In a press gauge, this tube turns oil pressure into movement: at 1,000 bar it must lift a pin by about 2.25 mm, and it sees 624 bar half a million times. Measured from the dial's centre, with x right, y up and z forward from the middle of its fixed end, it stands in a socket pocket of 4.2 x 4.6 mm (long side along z) at (0, -21), pointing up; its tip lies at (21, 27), z = 16.8, pointing right, and takes a 2.5 mm wire 8 mm deep, with the pin 8 mm beyond the tip. The case leaves a radius of 49 mm and z from -4.5 to 22, and a movement fills the space right of x = -11 below y = 14 from z = 8.9 forward; both ends are heated for brazing, and 20,000 tubes are needed a year.

The pocket, less 0.1 mm of braze gap, sets the outside at 4 x 4.4 mm, and the wire sets the bore, which leaves a 0.7 mm wall. Stainless 316 drawn hard yields at 850 MPa, against an estimated peak of 495 MPa at full pressure. After coiling it is stress relieved at 400 °C, which leaves its temper. Brazing could soften the wall to some 200 MPa, far below that peak. So both ends are brazed with 56% silver at 660 °C, by induction, with a chill clamp on the free tube: this keeps the heat to the foot, which the pocket backs, and to the 8 mm at the tip, where the wire keeps the oil out.

So stiff a section unwinds by an estimated 0.184%. Three and a half turns make that 2.3°, and a 49 mm straight leg puts the pin 57 mm sideways from the coil's axis: 57 × 0.040 = 2.3 mm of lift.

The coil's radius of 12 mm is three times the tube's depth, for bending without collapse. A pitch of 4.8 mm leaves 0.4 mm between turns. The coil stands left of the movement, 3 mm clear of the case, and the tube reaches it by passing behind the movement.

The model, in CadQuery:

```python
"""Bourdon tube. z = 0 is the middle of the end that enters the socket."""

from math import cos, radians, sin
import cadquery as cq


def polar(radius, angle):
    return cq.Vector(radius * cos(radians(angle)), radius * sin(radians(angle)), 0)


STEM_Y = -30  # EN 837-1 lower back connection
TUBE_SEAT_Y = 9
TUBE_W, TUBE_H, TUBE_WALL, TUBE_Z = 4, 4.4, 0.7, 5.5  # wall and oval are drawn to within 0.02
COIL_R, COIL_PITCH, COIL_ANGLE = 12, 4.8, 1260
TUBE_FOOT, TUBE_LEAN, TUBE_RISER, TUBE_LEG = 12, 90, 16, 49
TUBE_START = cq.Vector(0, STEM_Y + TUBE_SEAT_Y, 0)
RISER_HEADING = 90 + TUBE_LEAN
RISER_START = TUBE_START + cq.Vector(-COIL_R, TUBE_FOOT, 0) + polar(COIL_R, TUBE_LEAN)
COIL_CENTRE = RISER_START + polar(TUBE_RISER, RISER_HEADING) + polar(COIL_R, RISER_HEADING - 90)
LEG_HEADING = RISER_HEADING - COIL_ANGLE
TUBE_TIP = COIL_CENTRE + polar(COIL_R, LEG_HEADING + 90) + polar(TUBE_LEG, LEG_HEADING)
TIP_Z = TUBE_Z + COIL_PITCH * COIL_ANGLE / 360


def section(point, direction):
    return (
        cq.Workplane(cq.Plane(origin=point, xDir=(0, 0, 1), normal=polar(1, direction)))
        .slot2D(TUBE_H, TUBE_W)
        .slot2D(TUBE_H - 2 * TUBE_WALL, TUBE_W - 2 * TUBE_WALL)
    )


rise = cq.Vector(0, 0, TIP_Z - TUBE_Z)
knee = TUBE_START + cq.Vector(0, TUBE_FOOT, 0)
coil_start = COIL_CENTRE + polar(COIL_R, RISER_HEADING + 90)
coil = (
    cq.Wire.makeHelix(COIL_PITCH, rise.z, COIL_R, lefthand=True)
    .rotate(cq.Vector(0, 0, 0), cq.Vector(0, 0, 1), RISER_HEADING + 90)
    .translate(COIL_CENTRE)
)

tube = (
    section(TUBE_START, 90).extrude(TUBE_FOOT)
    .union(section(knee, 90).revolve(TUBE_LEAN, (0, -COIL_R, 0), (1, -COIL_R, 0)))
    .union(section(RISER_START, RISER_HEADING).extrude(TUBE_RISER))
    .union(section(coil_start, RISER_HEADING).sweep(coil, isFrenet=True))
    .union(section(TUBE_TIP + rise, LEG_HEADING).extrude(-TUBE_LEG))
)

result = tube
```
